Two LC fibre-optic plugs have to be held side by side as a pair, 6.25 mm apart. Sizes are in mm, behind the nose face and from each plug's axis.

- Housings: 4.47 square, ending at 19.2, with square lower corners from 14 to 18.6. Each side has a window from 15.55 to 18.0, 2.3 high; a lug fills it from 16.5 on.
- On top, the pressed latch reaches back to 13.8. A trigger's foot starts at 15.7 and its bow ends at 18.4. Between latch and foot, stay below 4.
- Behind the trigger each plug has a heel, 2.6 wide, from 18.5 to 19.9, with its top at 3.135.
- Boots, 5.6 in diameter, start at 20.
- No play up, down or sideways; a push on the clip must drive both plugs home.
- Plugs come out by hand, to be exchanged.
- At most 14 wide.
- V-0 plastic, 0 to 60 °C, 400,000 a year.

The plugs must come out by hand yet have no play up, down or sideways, so the clip grips by its own spring. It is moulded in PA6 V0, which is tough enough for thin tabs that snap.

Each plug slides in from the side between a 0.7 mm lower tab and a short upper tab, set 0.05 mm tight a side. The lower tab's hook rises 0.5 mm beside the housing's square corner. A bar behind the trigger presses on the heel and hooks 0.3 mm down beside it. A key, 0.8 long and 1.6 high, enters the window ahead of the lug and bears on its front edge, so a push on the clip drives the plug home.

The mould opens along the plugs' axis, so no tab may shadow another. The upper tabs end at 15.55, and the bar starts at 18.5 and lies 0.2 mm higher, which leaves a slope for the halves to shut on. Overall width is 12.4 mm.

CAD program (CadQuery, mm):

```python
"""Duplex clip. x runs back from the nose face; y = 0 lies midway between the plugs, and z = 0 at the height of their axes."""

import cadquery as cq

PITCH = 6.25
FRAME, FRAME_R = 4.47, 0.4
HALF = FRAME / 2
PLAY = 0.1
EDGE = 0.3
HOUSING_L = 19.2
BOOT_X = 20
WINDOW_X = 15.55
CLIP_W, WALL_X, WEB, TAB_X, TAB_END = 12.4, 13.9, 0.9, 14.4, 18.6
BAR_X, BAR_END, BAR_W, BAR_R = 18.5, 20.4, 10.1, 0.7
TAB_T, SHOULDER_H, UPPER_TAB_W, BAR_T, HEEL_W = 0.7, 0.7, 8.4, 1, 2.6
HOOK_H, BAR_HOOK_H, HOOK_LAND = 0.5, 0.3, 0.15
PINCH, SIDE_PINCH = 0.05, 0.02  # a side: tabs, bar and hooks are moulded so much closer than the plug, and leave it no play
KEY_L, KEY_H, KEY_DEPTH = 0.8, 1.6, 0.45  # enters the housing's window, and pushes the plug home
BAR_RISE = 0.2  # the bar lies so far over the upper tabs, so that the mould's halves shut on a slope between them
AXIS_Z = HALF - PINCH + TAB_T
BAR_Z = AXIS_Z + BAR_RISE
BAR_HOOK_Y = (PITCH + HEEL_W) / 2 - SIDE_PINCH


def make_clip_pad():
    """One half of the bar that stands behind the triggers."""
    return (
        cq.Workplane(origin=(BAR_X, WEB / 2, BAR_Z))
        .box(BAR_END - BAR_X, (BAR_W - WEB) / 2, BAR_T, centered=False)
        .edges("|Z and <X").fillet(BAR_R)
        .faces(">Z").edges("not >X").fillet(EDGE)
    )


inside, corner = HALF - PINCH, HALF - SHOULDER_H
shoulder, hook = PITCH / 2 - HALF + SIDE_PINCH, PITCH / 2 + HALF - SIDE_PINCH
web_end = BOOT_X - PLAY

# central web, rising between the triggers
web = (
    cq.Workplane("XZ")
    .polyline([(WALL_X, -AXIS_Z), (web_end, -AXIS_Z), (web_end, BAR_Z), (BAR_END, BAR_Z), (BAR_END, BAR_Z + BAR_T),
               (BAR_X + BAR_R, BAR_Z + BAR_T), (WALL_X, AXIS_Z)])
    .close()
    .extrude(-WEB / 2)
)

# lower tab, and two shoulders along the plug's side
lower_tab = (
    cq.Workplane("YZ", origin=(WALL_X, 0, 0))
    .polyline([(0, -AXIS_Z), (hook, -AXIS_Z), (hook, -inside), (shoulder, -inside), (shoulder, -corner), (0, -corner)])
    .close()
    .extrude(HOUSING_L - WALL_X)
)
upper_shoulder = cq.Workplane(origin=(WALL_X, 0, corner)).box(
    HOUSING_L - WALL_X, shoulder, inside - corner, centered=False
)

# the lower tab's hook, with its lead-in
tab_hook = (
    cq.Workplane("YZ", origin=(TAB_X, 0, 0))
    .moveTo(hook, -AXIS_Z)
    .lineTo(CLIP_W / 2 - FRAME_R, -AXIS_Z)
    .tangentArcPoint((FRAME_R, FRAME_R))
    .lineTo(CLIP_W / 2, -inside)
    .lineTo(hook + HOOK_LAND, HOOK_H - HALF)
    .lineTo(hook, HOOK_H - HALF)
    .close()
    .extrude(TAB_END - TAB_X)
)

# upper tab, between the pressed latch and the trigger's foot
upper_tab = (
    cq.Workplane(origin=(WALL_X, 0, inside))
    .box(WINDOW_X - WALL_X, UPPER_TAB_W / 2, TAB_T, centered=False)
    .edges("|X and >Y").fillet(EDGE)
)

# key
key = cq.Workplane(origin=(WINDOW_X, 0, 0)).box(
    KEY_L, shoulder + KEY_DEPTH, KEY_H, centered=(False, False, True)
)

# bridge between the two pads
bridge = cq.Workplane(origin=(BAR_X + BAR_R, 0, BAR_Z)).box(
    BAR_END - BAR_X - BAR_R, WEB / 2 + EDGE, BAR_T, centered=False
)

# the bar's hook, beside the plug's heel
bar_hook = (
    cq.Workplane("YZ", origin=(BAR_X + BAR_R, 0, 0))
    .polyline([(BAR_HOOK_Y, BAR_Z), (BAR_HOOK_Y, BAR_Z - BAR_HOOK_H),
               (BAR_HOOK_Y + HOOK_LAND, BAR_Z - BAR_HOOK_H), (BAR_W / 2, BAR_Z)])
    .close()
    .extrude(web_end - BAR_X - BAR_R)
)

clip = (
    web.union(lower_tab)
    .union(upper_shoulder)
    .union(tab_hook)
    .union(upper_tab)
    .union(key)
    .union(make_clip_pad())
    .union(bridge)
    .union(bar_hook)
    .mirror("XZ", union=True)
)

result = clip
```
